Last piece of a robot arm: it joins the final joint to the tool. Let z = 0 be the joint's output plane, z toward the tool.

The joint offers a 66 g6 spigot ending at z = 11; its housing ends at −0.5. Twelve M3 threads lie radially in the spigot at z = 5.25, at 15° and every 30° on, and a 3 mm pin stands out 1.5 at 0°. An elastic band, 9 wide and 2.3 thick, must cover the low-head screws.

The tool side is ISO 9409-1-50-4-M6, with its 6 mm dowel at 0°. A tool's skirt reaches 5 mm over the 63 mm boss. An M8 x 1 panel socket with a 15 mm sealing face points out at 0°, wired from inside.

Stay within 90 diameter and 55 length. Load: 5 kg at the face, 54 N·m peak about the axis. Rain and mud. 60 a year.

The socket, the boss and its recess are round and on one axis, so the piece is turned from 6061-T6, then milled, drilled and painted. A casting would save little on something 79 across and 46 long.

The back is a socket, 66 mm bore and 11 deep, that seats on the spigot's end. Its rim stays 0.5 mm off the housing. Twelve 3.4 mm holes have milled seats for the screw heads, a notch takes the pin, and a step 1.5 deep and 9.5 wide holds the band. The screw seats and the notch are open at the rim, and on a dry seat rain would creep through the fit's play of up to 0.06 mm, and past a floor that no screw presses, into the wiring. So a 1 mm bead of liquid gasket goes all round the socket's floor, which is 3 mm wide, and the flange is pushed home while it is wet. Threadlocker on the twelve screws shuts their threads. Whenever the flange has been off, it gets a new bead.

Behind the socket a 60 mm chamber leaves room for the wires and for the panel socket, which sits at z = 21 on a spot face sunk 1 mm into the side. A solid floor divides the chamber from the tool side, 10 mm thick under the recess and 16 mm under the tool face. The M6 holes are drilled 12.5 deep and end about 2 mm short of the chamber, so no water gets in through them. The boss stands 6 mm high, enough for the tool's skirt.

CAD program (CadQuery, mm):

```python
"""Tool flange."""

import cadquery as cq

TAP_DRILL = {2.5: 2.05, 3: 2.5, 4: 3.3, 5: 4.2, 6: 5, 8: 6.8, 10: 8.5, 16: 14}
CLEAR = {2.5: 2.9, 3: 3.4, 4: 4.5, 5: 5.5, 6: 6.6, 8: 9, 10: 11, 16: 17}
LEAD = 0.5
LOW_HEAD = {3: (5.5, 2, 2), 4: (7, 2.8, 2.5)}
FLANGE_T = 105
SPIGOT_L = 11
REBATE_L = 9.5
REBATE_T = 1.5
SEAM_SCREW_Z = 5.25
SEAM_SINK = 0.1
SEAM_POCKET_R = 2.5
NOTCH_W = 3.1
NOTCH_H = 2.6
NOTCH_L = 7.5

# Small joint
out, neck_r, spigot, seam_screw, seam_screws = 59, 39.5, 66, 3, 12
rebate_r = neck_r - REBATE_T
seam_seat = rebate_r - SEAM_SINK - LOW_HEAD[seam_screw][1]
seam_start = 180 / seam_screws

ISO_D, ISO_PCD, ISO_RECESS, ISO_PIN, ISO_BOSS = 63, 50, 31.5, 6, 6  # ISO 9409-1-50-4-M6; the m6 dowel is pushed into its H7 hole, and the adapter shuts it in
HEAD_L, HEAD_ROOM, IO_Z = FLANGE_T - out, 30, 21
IO_SEAT, IO_FACE = 15, neck_r - 1  # an M8 x 1 panel socket (IEC 61076-2-104), and the spot face for its sealing ring


def turn(points):
    """Revolves a half section (radius, z) about the z axis."""
    return cq.Workplane("XZ").polyline(points).close().revolve(360, (0, 0, 0), (0, 1, 0))


def around(tool, r, count, start, z=0):
    """Copies of a tool on a circle about the z axis."""
    places = cq.Workplane("XY", origin=(0, 0, z)).polarArray(r, start, 360, count)
    return places.eachpoint(lambda place: tool.val().moved(place), useLocalCoordinates=True)


def head_profile():
    """The socket's floor is set on the spigot's end in liquid gasket, which keeps rain from the wires."""
    r, face = spigot / 2, HEAD_L - ISO_BOSS
    return [
        (r, LEAD), (r + LEAD, 0),
        (rebate_r, 0), (rebate_r, REBATE_L), (neck_r, REBATE_L),
        (neck_r, face - 1), (neck_r - 1, face),
        (ISO_D / 2, face), (ISO_D / 2, HEAD_L - LEAD), (ISO_D / 2 - LEAD, HEAD_L),
        (ISO_RECESS / 2 + LEAD, HEAD_L), (ISO_RECESS / 2, HEAD_L - LEAD), (ISO_RECESS / 2, face),
        (0, face), (0, HEAD_ROOM), (r - 3, HEAD_ROOM), (r - 3, SPIGOT_L), (r, SPIGOT_L),
    ]


head = turn(head_profile())

# the pin's notch
notch = (
    cq.Workplane("XY", origin=(spigot / 2 - 2, 0, 0))
    .slot2D(2 * (2 + NOTCH_H - NOTCH_W / 2) + NOTCH_W, NOTCH_W)
    .extrude(NOTCH_L)
)
head = head.cut(notch)

# the seam screws' seats and holes
seat = (
    cq.Workplane("XY")
    .rect(4 * SEAM_POCKET_R, LOW_HEAD[seam_screw][0] + 2 * SEAM_POCKET_R)
    .extrude(REBATE_L)
    .edges("|Z")
    .fillet(SEAM_POCKET_R)
)
head = head.cut(around(seat, seam_seat + 2 * SEAM_POCKET_R, seam_screws, seam_start))

seam_hole_r = spigot / 2 - 0.5
seam_hole = cq.Workplane("YZ").circle(CLEAR[seam_screw] / 2).extrude(seam_seat + 1 - seam_hole_r)
head = head.cut(around(seam_hole, seam_hole_r, seam_screws, seam_start, SEAM_SCREW_Z))

# the panel socket's spot face and thread
io_plane = cq.Workplane("YZ", origin=(IO_FACE, 0, IO_Z))
head = head.cut(io_plane.circle(IO_SEAT / 2).extrude(2))
head = head.cut(io_plane.circle(8 / 2).extrude(-10))

# Blind holes end in the drill's point
core = TAP_DRILL[6]
tapped = turn([(0, 1), (3, 1), (3, -10), (core / 2, -10), (core / 2, -12.5), (0, -12.5 - 0.3 * core)])
head = head.cut(around(tapped, ISO_PCD / 2, 4, 45, HEAD_L))

reamed = turn([(0, 1), (ISO_PIN / 2, 1), (ISO_PIN / 2, -8), (0, -8 - 0.3 * ISO_PIN)])
head = head.cut(reamed.translate((ISO_PCD / 2, 0, HEAD_L)))

result = head
```
